Defrost water from a chilled counter collects in a loose plastic pan in the machine bay and has to evaporate there. Design what the pan stands on. It must pass heat from a hot refrigerant pipe into the pan's floor.

Datum: the sheet-steel base, under the pan's middle. The pan holds 3 litres. It is 30 high and 517 x 207 at its foot, with walls that lean out by 15° and a rim of 554 x 244. Drain pipes end 67.5 above the base. The user lifts the pan 10 and draws it out at the front; otherwise it must stay in place.

The hot pipe is 6.35 copper. It comes in from the left end, makes four runs 36 apart, each about 480 long, and leaves at the left. It needs to be fixed to this part in good thermal contact.

The base is thin and would welcome some stiffness. Warm, sometimes wet; 2,000 yearly.

Heat has to spread from four pipe runs to the whole pan, so the bed is a flat metal table with the pipe soldered under it. Galvanised steel of 0.91 mm solders, resists splashes and costs less than stainless.

It is laser cut and folded into a wide hat, 24 high. The pipe fits underneath and enters through the open left end. The 20 mm feet at front and rear take six rivets, and the closed section stiffens the base. With the pan on it, the rim is at 54, so a 10 mm lift still clears the drains at 67.5.

Lips 10 high at both ends, 526 apart, keep the pan from sliding sideways. Four 4 mm holes take pegs at front and rear. Pegs that stand 9 mm high hold the pan, yet let it pass once it is lifted 10.

CAD program (OpenSCAD, mm):

```openscad
// Pan bed.

$fn = 96;

SHEET = 0.91;
RIVET_HOLE = 3.3;
LEG = 10;
HEM = 20;  // lapped flanges
PEG_D = 4;
BED_W = 526;
BED_D = 236;
BED_H = 24;
BED_RIVET_X = [-240, 0, 240];
BED_PEG = [200, 109];
SIDES = [-1, 1];
eps = 0.01;

x = BED_W / 2 + SHEET;
y = BED_D / 2 - SHEET;
under = BED_H - SHEET;  // underside of the top sheet

// Points of a quarter bend about centre c, from angle a to angle b
function bend(c, r, a, b) =
    let (n = $fn / 4)
    [for (i = [0 : n]) let (t = a + (b - a) * i / n) c + r * [cos(t), sin(t)]];

// Closed profile from the points of its right half, listed from underside to top
module symmetric(right) {
    polygon(concat(
        right,
        [for (i = [len(right) - 1 : -1 : 0]) [-right[i][0], right[i][1]]]
    ));
}

// Top sheet with the front and back walls and their flanges
module pan() {
    half = x - 2 * SHEET;
    top_bend = [y - SHEET, under - SHEET];
    hem_bend = [y + 2 * SHEET, 2 * SHEET];
    rotate([90, 0, 90])
        linear_extrude(height = 2 * half, center = true)
            symmetric(concat(
                bend(top_bend, SHEET, 90, 0),
                bend(hem_bend, 2 * SHEET, 180, 270),
                [[y + HEM, 0], [y + HEM, SHEET]],
                bend(hem_bend, SHEET, 270, 180),
                bend(top_bend, 2 * SHEET, 0, 90)
            ));
}

// Upturned legs at the two ends
module ends() {
    half = y - 3 * SHEET;
    leg_bend = [x - 2 * SHEET, BED_H + SHEET];
    rotate([90, 0, 0])
        linear_extrude(height = 2 * half, center = true)
            symmetric(concat(
                bend(leg_bend, 2 * SHEET, 270, 360),
                [[x, BED_H + LEG], [x - SHEET, BED_H + LEG]],
                bend(leg_bend, SHEET, 360, 270)
            ));
}

module hole(d) {
    translate([0, 0, -eps])
        cylinder(h = BED_H + LEG + 2 * eps, d = d);
}

difference() {
    union() {
        pan();
        ends();
    }

    // Rivet and peg holes
    for (rx = BED_RIVET_X, s = SIDES)
        translate([rx, s * (BED_D + HEM) / 2, 0])
            hole(RIVET_HOLE);
    for (a = SIDES, b = SIDES)
        translate([a * BED_PEG[0], b * BED_PEG[1], 0])
            hole(PEG_D);
}
```
